Nine M8 screws of grade 12.9 hold a robot's aluminium upper arm to its elbow reducer, each tightened to about 28 kN, and their Ø13 heads would sink into the A356 casting. Design what goes under them: the screws stand on Ø72 with the first at 10°, at the bottom of a round well of Ø90, and hexagon posts for cables and a cap occupy the middle out to Ø56.5. The place is dry under a cap, and we need 200 a year.

A head alone bears on π/4 × (13² − 9²) = 69 mm², which is 28,000 / 69 ≈ 405 MPa, far too much for A356. One steel ring under all nine heads fixes that and can't be left out at a single screw, as loose washers can.

The ring is Ø89 outside, so it drops into the Ø90 well, and Ø58 inside, so it passes the posts. Its face gives about 334 mm² for each screw, or 84 MPa on average; the pressure is higher close to each head. At 4 mm thick it spreads the load without needing much longer screws.

C45 resists the heads better than mild steel. The outline is laser-cut from plate, and the nine Ø9 holes are drilled in a jig to match the reducer's pattern. The ring is tumbled, so that no burr lifts it off the casting, and blackened.

The part in FreeCAD (millimetres):

```python
"""Elbow bolt ring."""

import math
import FreeCAD as App
import Part
from FreeCAD import Vector


def polar(radius, angle, u=0, v=0):
    return u + radius * math.cos(math.radians(angle)), v + radius * math.sin(math.radians(angle))


def ring(count, d, phase=0, u=0, v=0):
    return [polar(d / 2, phase + 360 * k / count, u, v) for k in range(count)]


CLEAR = {3: 3.4, 4: 4.5, 5: 5.5, 6: 6.6, 8: 9, 10: 11, 12: 13.5}
BOLT_RING = 4
outside, bore = 89, 58
bolts, bolt = ring(9, 72, 10), 8

part = Part.makeCylinder(outside / 2, BOLT_RING)
cutouts = [Part.makeCylinder(bore / 2, BOLT_RING + 2, Vector(0, 0, -1))]
holes = [Part.makeCylinder(CLEAR[bolt] / 2, BOLT_RING + 2, Vector(u, v, -1)) for u, v in bolts]

result = part.cut(cutouts + holes)
Part.show(result)
```
